A 7 kg battery pack stands ahead of the front axle beam of a field robot, and this seat holds it up. The pack is dropped in by hand several times a day.

Datum: the beam's top face, z = 0, with y measured forward from the axle.
- Beam: its top reaches y = 43. It has M6 threads at x = ±66, y = 16 and y = −22.
- Pack: 182 wide, from y = 86 to y = 195, underside at z = 6. It stands on two rubber pads, 20 × 90 × 3, at x = ±70.
- The pack's front face has air vents from z = 27 up, within x = ±58. They must stay open.
- Dock: a fixed socket 0.3 mm behind the pack, from z = 27 up. It stops the pack from sliding back, and its latch holds the pack down.

The seat must centre the pack's foot and keep it from sliding off in a 3 g jolt. Mud and wash water must fall through. 1,500 a year.

The pack's weight hangs about 97 mm ahead of the beam's edge. At 3 g that is 206 N and 20 N·m. A flat 3.04 mm sheet would see about 70 MPa. With its sides folded up to 21 mm it sees about 27 MPa, and hardly bends.

So the seat is one laser-cut blank of 5052-H32, folded on both sides and the front at an inside radius of 4 mm. The folds also locate the pack, with 1 mm of play at each side and in front.

At the two front corners the folds rise to 45 mm as horns, which catch the pack's foot as it comes down. Between them, over the middle 128 mm, the front is only 18 mm high, so the vents stay open.

Two slots of 56 × 16 mm under the pack let water and mud out. The floor runs back over the beam to four 6.6 mm screw holes.

CAD program (CadQuery, mm):

```python
"""Battery seat. z = 0 is the beam's top, but y runs aft, against the brief's. BEAM_TOP and the other heights among the constants count from the ground."""

import cadquery as cq

SIDES = (-1, 1)
CLEAR = {3: 3.4, 4: 4.5, 5: 5.5, 6: 6.6, 8: 9.0, 10: 11.0}  # ISO 273 medium
SHEET = 3.04
BEAM_TOP = 345
BEND_R = 4
BATTERY_HALF = 91
BATTERY_FRONT = -195
BATTERY_BACK = -86
SEAT_TOP, SEAT_HORN, SEAT_LIP, SEAT_NOTCH = BEAM_TOP + SHEET, 390, 361, 64
SEAT_SCREWS = [(x, y) for x in (-66, 66) for y in (-16, 22)]


def both(half):
    """A whole outline from the half that lies at +x."""
    return [*half, *((-p[0], *p[1:]) for p in reversed(half) if p[0])]


def outline(points):
    """A face through (x, y) or (x, y, corner radius)."""
    flat = [p[:2] for p in points]
    sketch = cq.Sketch().polygon(flat + flat[:1])
    for x, y, radius in (p for p in points if len(p) > 2):
        sketch = sketch.vertices(cq.selectors.NearestToPointSelector((x, y, 0))).fillet(radius).reset()
    return sketch


def flange(plane, edge, width, face):
    """A flange bent up square: the plane that looks its way out, the middle of its edge, the width of its bend, its face above the bend."""
    axis = SHEET + BEND_R
    bend = (
        cq.Workplane(plane, origin=edge)
        .moveTo(0, SHEET / 2)
        .rect(width, SHEET)
        .revolve(90, (0, axis), (-1, axis))
    )
    upright = (
        cq.Workplane(plane, origin=edge)
        .workplane(offset=BEND_R)
        .center(0, axis)
        .placeSketch(face)
        .extrude(SHEET)
    )
    return bend.union(upright)


half, front, rear, foot = BATTERY_HALF + 1 - BEND_R, BATTERY_FRONT - 1 + BEND_R, 34, SEAT_TOP + BEND_R
horn, lip, side = SEAT_HORN - foot, SEAT_LIP - foot + 2, (rear - front - 5) / 2

floor = (
    cq.Workplane("XY")
    .polyline(both([(half - 5, front), (half, front + 5), (half, rear)]))
    .close()
    .extrude(SHEET)
    .pushPoints(SEAT_SCREWS)
    .circle(CLEAR[6] / 2)
    .cutBlind(SHEET)
    .pushPoints([(s * 35, (BATTERY_FRONT + BATTERY_BACK) / 2) for s in SIDES])
    .slot2D(56, 16, 90)  # drains
    .cutBlind(SHEET)
)

face = outline(both([
    (half - 5, 0),
    (half - 5, 6),
    (half + 7, 9, 2),
    (half + 7, horn, 4),
    (SEAT_NOTCH + 4, horn, 16),
    (SEAT_NOTCH, lip, 3),
]))
cheek = outline([
    (-side, 0),
    (side, 0),
    (side, lip + 3, 3),
    (60 - side, lip + 3, 10),
    (30 - side, horn, 8),
    (-side, horn, 4),
])

front_flange = flange("XZ", (0, front, 0), 2 * (half - 5), face)
side_flange = flange("YZ", (half, rear - side, 0), 2 * side, cheek)

result = floor.union(side_flange).union(side_flange.mirror("YZ")).union(front_flange)
```
